60,000 rear wheels a year, two for each tracked pool cleaner. The wheel turns freely and returns a toothed elastic band at about 50 rpm, under water with grit in it.

All distances run outward from the hull's side. The fixed stainless axle has a shoulder at 16.2 mm. From there its journal tapers from 11.8 to 11.36 mm at 37.4 mm, and a cover closes the end at 38 mm. The band's inner face must run at a radius of 36.3 mm. Its teeth are 3.5 mm high, 8.6 mm wide at the root and 6.2 at the tip, and end at 41 mm. They are 14.0 mm apart on a line 1.9 mm outside that face. A guide rib on the band, between 21 and 24 mm, reaches in to a radius of about 30 mm and must keep the band from walking off. Band tension loads the wheel with up to 95 N.

Grit and water rule out a ball bearing at this price, so the wheel is its own bearing. Acetal runs on wet stainless steel and moulds accurately. Over 21 mm of bore, 95 N gives only 0.4 MPa.

The bore narrows by 0.6° a side. That is both the mould's draft and the journal's taper, so the hub bears over its whole length, with 0.2 mm of play for grit. The hub runs from 16.4 to 37.7 mm, which leaves 0.5 mm of end play.

At the band's pitch line the radius is 36.3 + 1.9 = 38.2 mm, and 2π × 38.2 / 14.0 gives 17 teeth. The gaps are 1.5 mm wider than the band's tooth tips and 0.9 mm deeper.

The rim starts at 24.5 mm, half a millimetre from the guide rib, which bears on it if the band drifts outward. Its first 1.5 mm is tapered to lead the band on. A 2.5 mm web and six ribs tie rim and hub.

The model, in CadQuery:

```python
"""Idler."""

from math import cos, degrees, pi, radians, sin, tan
import cadquery as cq

WALL = 2.5
DRAFT = 1.0
LEAST_DRAFT = 0.6
COVE = WALL / 2  # in the corner where two moulded walls meet


def polar(radius, angle):
    return (radius * cos(radians(angle)), radius * sin(radians(angle)))


FRONT_AXLE = (165, 75)
REAR_AXLE = (-165, 42)
STEP_DOWN = FRONT_AXLE[1] - REAR_AXLE[1]  # every radius is so much less at the idler
BAND_R = (68.5, 71.8)
TRACK_STRETCH = 0.8  # both wheels are so much larger than the moulded band: 0.5% of its length, about 22 N in each run
TRACK_TOOTH = (8.6, 6.2, 3.5)  # root, tip, height
IDLER_TEETH = 17
RIM_SPAN, RIM_PARTING = (24.5, 40.5), 26  # the teeth lead in up to the parting
HUB_SPAN = (16.4, 37.7)
HUB_BORE = 12


def outline(corners, z, inset=0.0):
    """A closed wire at height z through counterclockwise corners, moved inward by inset."""
    points = [cq.Vector(*corner) for corner in corners]
    tips = []
    for k, point in enumerate(points):
        come = (point - points[k - 1]).normalized()
        go = (points[(k + 1) % len(points)] - point).normalized()
        shift = (come + go) * (inset / (1 + come.dot(go)))
        tips.append((point.x - shift.y, point.y + shift.x, z))
    return cq.Wire.makePolygon(tips, close=True)


def rib(start, end, root, top, thick=1.6):
    """A drafted rib along x from start to end."""
    narrowing = 2 * (top - root) * tan(radians(LEAST_DRAFT))
    return (
        cq.Workplane("XY", origin=((start + end) / 2, 0, root))
        .rect(end - start, thick)
        .workplane(offset=top - root)
        .rect(end - start - narrowing, thick - narrowing)
        .loft(ruled=True)
    )


def turned(corners):
    """A section in (radius, z), revolved about z."""
    return cq.Workplane("XZ").polyline(corners).close().revolve(360, (0, 0, 0), (0, 1, 0))


def sprocket_rim(teeth, radius, first):
    """The toothed rim that carries the track; its first tooth stands at that angle."""
    root, corners = radius - TRACK_STRETCH - TRACK_TOOTH[2] - 0.1, []
    foot = degrees((pi * root / teeth - TRACK_TOOTH[1] / 2 - 0.75) / root)
    crest = degrees((pi * radius / teeth - TRACK_TOOTH[0] / 2 - 0.6) / radius)
    for k in range(teeth):
        middle = first + 360 * k / teeth
        corners += [polar(root, middle - foot), polar(radius, middle - crest), polar(radius, middle + crest), polar(root, middle + foot)]
    low, high = RIM_SPAN
    rim = cq.Solid.makeLoft(
        [
            outline(corners, low, 1),
            outline(corners, RIM_PARTING),
            outline(corners, high, (high - RIM_PARTING) * tan(radians(LEAST_DRAFT))),
        ],
        True,
    )
    floor, top, inner = low + WALL, high + 1, root - 2.3
    hollow = turned([(0, floor), (inner, floor), (inner + (top - floor) * tan(radians(DRAFT)), top), (0, top)])
    return cq.Workplane(obj=rim).cut(hollow)


def hub(parting):
    r, (low, high) = HUB_BORE / 2 + 3, HUB_SPAN
    slope = tan(radians(DRAFT))
    return turned([(0, low), (r - (parting - low) * slope, low), (r, parting), (r - (high - parting) * slope, high), (0, high)])


def hub_bore():
    """Its draft runs one way and the axle is turned to match, so the hub bears over its whole length and can't rock."""
    r, (low, high) = HUB_BORE / 2, HUB_SPAN
    return turned([(0, low), (r + 0.4, low), (r, low + 0.4), (r - (high - low - 0.4) * tan(radians(LEAST_DRAFT)), high), (0, high)])


radius = BAND_R[0] + TRACK_STRETCH - STEP_DOWN
idler = sprocket_rim(IDLER_TEETH, radius, 180 + 180 / IDLER_TEETH).union(hub(RIM_SPAN[0] + 1))

# the corners where the hub and the rim meet the web
idler = (
    idler.edges("%CIRCLE")
    .filter(lambda edge: RIM_SPAN[0] - 0.1 < edge.Center().z < RIM_SPAN[0] + WALL + 0.1)
    .fillet(COVE)
)

spoke = rib(8, radius - 5.4, RIM_SPAN[0] + 1, 33, 1.8)
for k in range(6):
    idler = idler.union(spoke.rotate((0, 0, 0), (0, 0, 1), 60 * k))

result = idler.cut(hub_bore())
```
